A cuvette, 12.5 mm square, stands in a 12.66 mm pocket of a plastic holder. It must sit in the same place in a light beam each time, so a spring has to push it against the far wall with 1 to 3 N, near the beam, 15 mm above the cuvette's base.

Heights are from that base, depths from the cuvette's face on the spring's side. The spring rises through a slot 9 mm wide that reaches 3.6 mm behind the face. Under the pocket's floor is a recess 8.4 mm wide, which runs forward to 7.2 mm under the cuvette. Its roof is 1.6 mm below the base, and it is 1.4 mm deep. A plastic peg, 2.4 mm across, hangs from the roof 3.3 mm forward of the face. Once the spring is on, the peg's end is melted into a head 4 mm across and 0.7 mm high, which holds it. The holder ends 22 mm up.

Cuvettes are dropped in from above by hand. Spills and 70 % ethanol get in. Four pockets in each of 3,000 instruments make 12,000 a year.

An L-shaped leaf fits the slot and recess: a foot under the pocket and a blade up behind the cuvette. At 12,000 a year it is stamped and bent from 0.5 mm stainless 301 strip, 8 mm wide, which is springy and doesn't rust.

The blade leans forward to a knee 16.7 mm above the cuvette's base, close to the beam. Left free, the knee would stand 0.53 mm inside the cuvette's place. Blade and foot both flex, over 18.8 and 6.6 mm. With a stiffness EI of 15,800 N mm2 the force is 0.53 x 15,800 / (18.8^3 / 3 + 18.8^2 x 6.6) = 1.8 N.

The weakest section is the foot at its 2.5 mm hole for the peg. There 1.8 x 18.8 = 34 N mm gives about 150 MPa, far below what spring strip bears.

Above the knee, the last 5 mm leans back 22 degrees. Its tip stands 1.3 mm behind the cuvette's face, so a cuvette coming down slides past it. The tip ends 21.7 mm up, 0.3 mm below the holder's top. With 6 mm it would end 0.65 mm above the holder, where a cuvette set down askew or a wiping finger would catch its edge. The bends have a 2 mm inside radius, four thicknesses, because hard strip cracks in tight ones.

The model, in build123d:

```python
"""Leaf spring. Y runs forward from the cuvette's face on the spring's side, Z up from the foot's underside, 2.1 mm below the cuvette's base."""

from math import cos, radians, sin
from build123d import *

def polar(r, angle, about=(0, 0)):
    return about[0] + r * cos(radians(angle)), about[1] + r * sin(radians(angle))


LEAF_W, LEAF_T, LEAF_H, LEAF_LEAN, LEAF_FOOT, LEAF_BITE = 8, 0.5, 19, 2.8, 7, 0.6
PEG_Y = 3.3
PEG_D = 2.4


def strip(plane, points, t, width, r=None):
    """Sheet bent along the points, which lie on its right-hand face; r is the inside radius."""
    with BuildPart() as part:
        with BuildSketch(plane):
            with BuildLine():
                left = [(b[0] - a[0]) * (c[1] - b[1]) > (b[1] - a[1]) * (c[0] - b[0]) for a, b, c in zip(points, points[1:], points[2:])]
                FilletPolyline(*points, radius=[(r or t) + t * turn for turn in left])
                offset(amount=t, side=Side.LEFT)
            make_face()
        extrude(amount=width / 2, both=True)
    return part.part


knee = (LEAF_BITE - LEAF_T, LEAF_H)  # presses the cuvette against the pocket's far wall
with BuildPart() as leaf:
    add(strip(Plane.YZ, [polar(5, 112, knee), knee, (-LEAF_LEAN - LEAF_T, 0), (LEAF_FOOT, 0)], LEAF_T, LEAF_W, 4 * LEAF_T))
    with Locations((0, PEG_Y)):
        Hole(PEG_D / 2 + 0.05, 1)

result = leaf.part
```
